Please draw the coupling between the thumb and the finger lever of a mechanical hand. It joins two hardened, ground 4 mm pins whose axes are parallel and 17.0 mm apart. At each end it runs in a slot 3.3 mm wide in glass-filled nylon, with 7 mm free all round the pin's axis.

Its heavy loads push it. The worst case is 1,400 N, when the wearer hauls on the cable with the fingers blocked near full opening. In each opening it turns by about 27° on one pin and 33° on the other, and it must last a million openings with one greasing. Sweat may reach it. We build 1,000 hands a year with one of these in each.

A bush of 5.5 mm outside would fit in each eye and leave 1.25 mm of wall, but that makes two more parts to press in. So the link is its own bearing. Phosphor bronze runs well on hardened steel and stands sweat, so the whole piece is cut from 3 mm bronze sheet. That leaves 0.3 mm of side play in the slots.

The heavy force pushes, so two places count. Pressure on the pin is 1,400/(4 × 3) = 117 MPa, a rare standing load. The waist, 5 mm wide, sees 1,400/(5 × 3) = 93 MPa, which is low for hard bronze. The eyes have a 4 mm radius and blend into the waist in two hollow arcs.

A laser cuts the outline without a tool of its own, which suits 1,000 a year. Its edge is too rough for a bearing, so both holes are drilled and reamed to 4.06 mm in one jig. The jig also holds the 17 mm between them.

The model, in CadQuery:

```python
"""Link."""

import math
import cadquery as cq

FINGER_EYE = (65, 5)
THUMB_EYE = (50, -3)
PIN_D = 4
RUN = 0.06
LINK_T, LINK_R, LINK_WAIST = 3, 4, 5
LINK_L = math.dist(FINGER_EYE, THUMB_EYE)


def link_outline():
    """Two eyes, and the two hollow arcs of the waist between them."""
    half = LINK_L / 2
    hollow = (half**2 + (LINK_WAIST / 2) ** 2 - LINK_R**2) / (2 * LINK_R - LINK_WAIST)
    centre, share = LINK_WAIST / 2 + hollow, LINK_R / (LINK_R + hollow)
    return half * (1 - share), centre * share


x, y = link_outline()
link = (
    cq.Workplane("XY")
    .moveTo(-x, y)
    .threePointArc((0, LINK_WAIST / 2), (x, y))
    .threePointArc((LINK_L / 2 + LINK_R, 0), (x, -y))
    .threePointArc((0, -LINK_WAIST / 2), (-x, -y))
    .threePointArc((-LINK_L / 2 - LINK_R, 0), (-x, y))
    .close()
    .extrude(LINK_T / 2, both=True)
    .cut(
        cq.Workplane("XY")
        .rarray(LINK_L, 1, 2, 1)
        .circle((PIN_D + RUN) / 2)
        .extrude(LINK_T, both=True)
    )
)

result = link
```
